A rack driven by a hydraulic cylinder swings an exoskeleton's hip through 120°. Design the pinion that it turns.

Measure from the pinion's middle, along its axis. The rack has module 2 teeth of 20° pressure angle and is 20 mm wide; its pitch line passes 21 mm from the axis. The case leaves 24.5 mm of radius for the teeth. On each side there is a thrust washer, 20 x 32 x 1, whose inner face is at 10.05 mm, and then a drawn cup needle bearing without inner ring, for a 20 mm shaft, from 11.6 to 31.6 mm. The hubs of the next link begin at 32.5 mm. A 13 mm hexagon shaft passes through everything and takes the torque; it is set in retaining compound. The hubs' hexagons are set for a pinion whose bore has a corner in line with the middle of a tooth.

The rack pushes with 5.5 kN, and 7.2 kN when the joint is locked. Each bearing sees up to about 10 kN. The case is greased. Two a year.

A pitch radius of 21 mm at module 2 means 21 teeth. Their tips stand at 23 mm, 1.5 clear of the case. With a 20 mm face the root stress is 5,500 / (20 × 2 × 0.328) = 419 MPa, and 549 when locked.

That load on the teeth, and needles that roll straight on the journals, both ask for a hard skin over a tough core. So I use 16MnCr5, case-hardened. The journals are ground to 20 mm afterwards, as hardening moves them.

Teeth and journals are one piece. The thrust washers bear on the gear's end faces inside the tooth roots, which lie at 37 mm diameter against the washers' 32. In a plain corner between journal and gear, a grinding wheel leaves a radius, which would hold the washer off the face, and a sharp corner could start a crack under the bearing's load. So each journal has a relief beside the gear, 1.5 mm wide and 0.3 deep, with a 0.3 mm radius in its corner. The washer lies over the relief and can sag to its floor, where it would ride on that radius. The relief is therefore sunk 0.3 into the gear's face as well, out to 21 mm diameter, which keeps the radius clear of the washer. Along the journal it ends 0.1 short of the bearing, and it leaves 2.2 mm of wall over the hexagon's corners.

The journals end at 32.2 mm, past the bearings and 0.3 short of the hubs, so the overall length is 64.4. The hexagon bore is 13.05 across flats, a slip fit that the compound fills, and leaves 2.5 mm of wall at its corners. Countersinks at both ends lead the shaft in. A corner of the bore lies in line with the middle of a tooth, so the hob is set to the bore; left to chance, the hip's travel could be up to 4.3° off. It is turned, broached, hobbed, hardened and ground.

The model, in build123d:

```python
"""Hip pinion."""

import math
from functools import cache
from build123d import *

def sin(degrees):
    return math.sin(math.radians(degrees))


def cos(degrees):
    return math.cos(math.radians(degrees))


WELDED_PLAY = 0.3
LEAD_IN = 0.5
MODULE, TEETH, FACE, BACKLASH, PRESSURE_ANGLE = 2, 21, 20, 0.12, 20
PITCH_R = MODULE * TEETH / 2
JOURNAL = 20
HEX = 13
HEX_PLAY = 0.05
HIP_BOSS = 8
CASE_HALF = 24
HUB_GAP = 0.5
# Relief where a journal meets the gear: its depth in both, which is also its corner's radius, its length along the journal and its height up the gear's face
RELIEF, RELIEF_L, RELIEF_H = 0.3, 1.5, 0.5


def half_section(profile):
    """Half the section of a round piece, from (radius, z) points."""
    return Plane.XZ * Face(Wire.make_polygon(profile))


def countersink(mouth, end):
    """A lead-in at each end of a bore along z."""
    for way in (-1, 1):
        revolve(half_section([(0, way * end), (mouth / 2, way * end), (0, way * (end - mouth / 2))]), Axis.Z, mode=Mode.SUBTRACT)


def tooth_gap():
    """One flank of a pinion tooth as (radius, degrees from the tooth's middle), from the root to the tip."""
    base = PITCH_R * cos(PRESSURE_ANGLE)

    def involute(r):
        roll = math.acos(base / r)
        return math.degrees(math.tan(roll) - roll)

    half = 90 / TEETH - math.degrees(BACKLASH / 2 / PITCH_R) + involute(PITCH_R)
    flank = [(r, half - involute(r)) for r in (base + 0.05, base + 0.5, PITCH_R, PITCH_R + MODULE / 2, PITCH_R + MODULE)]
    return [(PITCH_R - 1.25 * MODULE, half + 2.4), (PITCH_R - 1.1 * MODULE, half + 0.6), *flank]


PINION_END = CASE_HALF + HUB_GAP - WELDED_PLAY


def pinion_with_journals(end):
    flank = tooth_gap()
    journal, face, middle = JOURNAL / 2, FACE / 2, RELIEF * cos(45)
    relief = [(journal - RELIEF, face), (journal - RELIEF, face + RELIEF_L - RELIEF), (journal + RELIEF, face + RELIEF_L + RELIEF),
              (journal + RELIEF_H + RELIEF, face + RELIEF), (journal + RELIEF_H - RELIEF, face - RELIEF), (journal, face - RELIEF)]
    corner = [relief[-1], (journal - middle, face - middle), relief[0]]
    with BuildPart() as pinion:
        with BuildSketch():
            with BuildLine():
                for k in range(TEETH):
                    up, down, onward = ([(r * cos(a), r * sin(a)) for r, half in flank for a in [360 * turn / TEETH + way * half]] for turn, way in ((k, -1), (k, 1), (k + 1, -1)))
                    for side in (up, down):
                        ThreePointArc(*side[:3])
                        Spline(*side[2:])
                    RadiusArc(up[-1], down[-1], -PITCH_R - MODULE)
                    RadiusArc(down[0], onward[0], -flank[0][0])
            make_face()
        extrude(amount=FACE / 2, both=True)
        Cylinder(JOURNAL / 2, 2 * end)
        chamfer(pinion.edges().group_by(Axis.Z)[0] + pinion.edges().group_by(Axis.Z)[-1], LEAD_IN)
        for way in (-1, 1):  # the grinding wheel runs out here, and the thrust washer clears the round corner
            with BuildSketch(Plane.XZ):
                with BuildLine():
                    Polyline(*[(x, way * z) for x, z in relief])
                    ThreePointArc(*[(x, way * z) for x, z in corner])
                make_face()
            revolve(axis=Axis.Z, mode=Mode.SUBTRACT)
        with BuildSketch():
            RegularPolygon((HEX + HEX_PLAY) / 2, 6, major_radius=False)  # a corner lies at +x, as does the middle of the first tooth
        extrude(amount=end, both=True, mode=Mode.SUBTRACT)
        countersink(HEX_MOUTH, end)
    return pinion.part


@cache
def make_hip_pinion():
    return pinion_with_journals(PINION_END + HIP_BOSS)


HEX_MOUTH = 15.6

result = make_hip_pinion()
```
